- Plate between the mains board and the 24 V board of a servo drive. It parts the two and steadies two tall capacitors against vibration.
- Datum: shaft axis; x right, y up, seen from the shaft.
- Room: inside a box 82 x 156 mm, centred at (0, 37), with solid corners of 10 mm radius round screws at (±39, 115) and (±39, -41).
- Four M3 spacers at (±24, 16) and (±24, 92) clamp it, 20 mm above the mains board.
- Capacitors: 35 mm across, 40 tall, 52 g each, at (±19, -17).
- Board connector, 5 x 30.5 mm, at (-34, 52.5).
- Leads that must pass: four mains leads right of x 30 and above y 73; five motor leads along y 5.5, from x 10.5 to 32; an earth lead at the left wall, y -2.
- 325 V DC; must not feed a flame. 300 a year.

A thin film would insulate but could not hold a capacitor, so this is a 1 mm plate of flame-retardant polycarbonate. It is flat, and milled from sheet; a laser would char the edges, and soot has no place on an insulator.

It lies at half the capacitors' height, where it steadies them far better than their solder pins do. Makers allow snap-in cans up to 1 mm over their nominal width, and one of 36 mm is 0.6 mm too wide for a hole of 35.4 mm. The holes are therefore 36.4 mm, 0.2 mm clear all round the widest can and 0.7 mm round one of exactly 35 mm, and a bead of silicone fills the gap. Between the two holes 1.6 mm of plate remains.

The outline runs 6 mm inside the box's 92 x 166 mm outside, about 1 mm clear of the walls.

Leads that already carry plugs or solder joints cannot be threaded through closed holes. The motor and earth leads therefore get notches 5 mm wide, open to the side, and the mains leads pass where the upper right corner is cut away. The board connector has an opening 33.5 mm high that runs out to the left edge. The four clamping holes are 3.2 mm.

CAD program (CadQuery, mm):

```python
"""Insulating foil. Covers the mains board, and holds the link capacitors at half their height."""

import math
import cadquery as cq

AXIS_HEIGHT = 46
BOX_W = 92
BOX_H = 166
BOX_Y = BOX_H / 2 - AXIS_HEIGHT
COVER_SCREWS = (BOX_W - 14, BOX_H - 10)
NOTCH_R = 5
COVER_EARTH = (-20.5, -2)
POSTS = [(x, y) for x in (-24, 24) for y in (16, 92)]
BOARD_HOLE = 3.2
FOIL_T = 1
CONTROL_INSET = 6
MAINS_WAY = (29.5, 73)  # corner cut away for the mains leads
EARTH_WAY = (-36, COVER_EARTH[1])
MOTOR_WAY = (10.5, 5.5)
WAY_W = 5
STACK_PLUG = (-34, 52.5)
STACK_PINS = 12
PIN_PITCH = 2.54
LINK_CAPS = [(-19, -17), (19, -17)]
LINK_CAP_D = 35
LINK_CAP_PLAY = 1.4  # a can may be 1 over its nominal width


def corners_of(size, centre=(0, 0)):
    return [(centre[0] + i * size[0] / 2, centre[1] + j * size[1] / 2) for i, j in ((1, 1), (-1, 1), (-1, -1), (1, -1))]


CORNER_SCREWS = corners_of(COVER_SCREWS, (0, BOX_Y))


def edge_notch(place, wide=WAY_W):
    """A round-ended notch from that place out through the nearer side."""
    return (
        cq.Workplane("XY")
        .pushPoints([(place[0] + math.copysign(BOX_W / 4, place[0]), place[1])])
        .slot2D(BOX_W / 2 + wide, wide)
        .extrude(FOIL_T)
    )


def box_outline(inset, radius):
    """The plate that stays so far inside the box's wall, and clear of its corner screws."""
    return (
        cq.Workplane("XY")
        .pushPoints([(0, BOX_Y)])
        .rect(BOX_W - 2 * inset, BOX_H - 2 * inset)
        .extrude(FOIL_T)
        .pushPoints(CORNER_SCREWS)
        .circle(NOTCH_R + inset)
        .cutBlind(FOIL_T)
        .edges("|Z")
        .fillet(radius)
    )


mains_corner = (
    cq.Workplane("XY")
    .box(BOX_W, BOX_H, FOIL_T, centered=False)
    .edges("|Z")
    .fillet(2)
    .translate((*MAINS_WAY, 0))
)

stack_way = (
    cq.Workplane("XY")
    .box(18, STACK_PINS * PIN_PITCH + 3, FOIL_T, centered=(True, True, False))
    .edges("|Z")
    .fillet(2)
    .translate((STACK_PLUG[0] - 5, STACK_PLUG[1], 0))
)

foil = (
    box_outline(CONTROL_INSET, 2)
    .cut(mains_corner)
    .cut(edge_notch(MOTOR_WAY))
    .cut(edge_notch(EARTH_WAY))
    .cut(stack_way)
    .pushPoints(POSTS)
    .circle(BOARD_HOLE / 2)
    .cutBlind(FOIL_T)
    .pushPoints(LINK_CAPS)
    .circle((LINK_CAP_D + LINK_CAP_PLAY) / 2)
    .cutBlind(FOIL_T)
)

result = foil
```
